- One of three in a radial oil pump; 9,000 a year in all.
- It pumps mineral oil at up to 210 bar, 200 strokes a second under load and about 315 on the idle approach, and lies under oil.
- Datum: the pump shaft's axis; all radii are from there.
- Roller: 22 mm, on a 1.5 mm eccentric. Its crest moves between radii 9.5 and 12.5 and shifts up to 1.5 mm to either side. The plunger must follow it.
- Bore: 7 mm H6, from radius 13.5 to 25, where a valve seat closes it.
- Inlet: a slit in the bore between radii 20.8 and 22.8. It should be shut for the last 1.7 mm of the outward stroke.
- Return spring: 5.4 mm outside, standing on the valve seat. It gives 23 N at the top of the stroke, where it needs 11 mm of length.

The plunger is also the inlet valve, so its length sets the timing. At 12 mm, its rim stands at radius 21.5 at the bottom of the stroke and leaves 1.3 mm of the slit open. It then shuts the slit and delivers over 1.7 mm. At the top it stops 0.5 mm short of the valve seat.

A rubber seal would catch in the slit 200 times a second, so the fit does the sealing: 6.985 mm in a 7 mm bore. I turn and drill the plunger from 100Cr6, harden it through and grind it.

A cup 5.6 mm wide takes the spring. The floor is 1.5 mm thick, which leaves the spring its 11 mm. Hollow, the plunger weighs 1.6 g, and following the roller at the idle approach's 18,900 rpm takes 0.0016 x 0.0015 x 1,979² = 9.4 N of the spring's 23 N.

The foot is flat and 6.4 mm across inside its chamfer, so the roller's contact stays on it as it shifts 1.5 mm to each side.

CAD program (build123d, mm):

```python
"""Plunger. A ground cup; its foot rides on the roller. It lies under oil, which flushes air out through the slit.
Origin at the middle of its foot, not on the pump shaft's axis; z points outward along the bore"""

from math import dist
from build123d import *

PLUNGER_D, PLUNGER_PLAY, PLUNGER_L, PLUNGER_FLOOR, PLUNGER_CUP_D = 7, 0.015, 12, 1.5, 5.6


def outline(points, plane=Plane.XY):
    """A closed sketch through (u, v) or (u, v, corner radius)."""
    with BuildSketch(plane) as sketch:
        Polygon(*[p[:2] for p in points], align=None)
        for p in points:
            if len(p) > 2:
                fillet(min(sketch.vertices(), key=lambda v: dist((v.X, v.Y), p[:2])), p[2])
    return sketch.sketch


def turn(profile, mode=Mode.ADD):
    """Revolves (radius, z) about Z."""
    revolve(outline(profile, Plane.XZ), Axis.Z, mode=mode)


r, cup = (PLUNGER_D - PLUNGER_PLAY) / 2, PLUNGER_CUP_D / 2
with BuildPart() as plunger:
    turn([(0, 0), (r - 0.3, 0), (r, 0.3), (r, PLUNGER_L), (cup, PLUNGER_L), (cup, PLUNGER_FLOOR), (0, PLUNGER_FLOOR)])

result = plunger.part
```
